Please design one threaded seat that serves three places on a small gas turbine. Two go on the combustor casing, a 304 stainless shell of 143.5 mm outside radius and 2.5 mm wall under 2.6 bar; they hold the igniters. Their centres lie 10.5 mm from the face of the casing's joint flange, which stands out 13.5 mm from the shell. One goes on the exhaust duct, also 304, of 58 mm outside radius and 1 mm wall, at up to 600 °C; it holds a temperature probe. Every shell has a 12 mm hole ready. The plugs have 10 mm of M8 thread under a 10 mm hexagon, and their stems are at most 6 mm thick. The seats stay on the shells for good and must be tight; plugs are changed at overhaul. At 20 engines a year that makes 60.

Walls of 1 and 2.5 mm can't hold a thread, so the seat stands 10 mm above the shell, as long as the plug's thread. The pressure pushes an igniter out with only 13 N; it is repeated removal that wants the full length.

It is turned from 304 bar, the shells' own steel, so it welds to them without trouble and expands with them. A spigot 11.9 mm in diameter and 2 mm long drops into the 12 mm hole and centres the piece for welding. Above it the body widens to 15 mm. That shoulder rests on the shell, and on the duct its rim gives the weld a corner to run in. On the tighter duct the curve falls away by about 0.5 mm at the rim, which the weld fills. On the casing the flange leaves only 10.5 - 7.5 = 3 mm beside the rim, too narrow for a torch. Those two seats are therefore welded from inside the casing, all round the end of the spigot, which lies 0.5 mm below the inner face.

The M8 is tapped only after welding, because the heat would distort a finished thread. Small chamfers at spigot and top ease entry and remove burrs.

The part in CadQuery (millimetres):

```python
"""Weld boss."""

import cadquery as cq

BOSS_D = 12
BOSS_H = 10


def make_weld_boss():
    return (
        cq.Workplane("XY")
        .circle(7.5)
        .extrude(BOSS_H)
        .faces(">Z")
        .edges()
        .chamfer(0.5)
        .faces("<Z")
        .workplane()
        .circle(BOSS_D / 2 - 0.05)
        .extrude(2)
        .faces("<Z")
        .edges()
        .chamfer(0.3)
        .faces("<Z")
        .workplane()
        .hole(8)  # M8
    )


result = make_weld_boss()
```
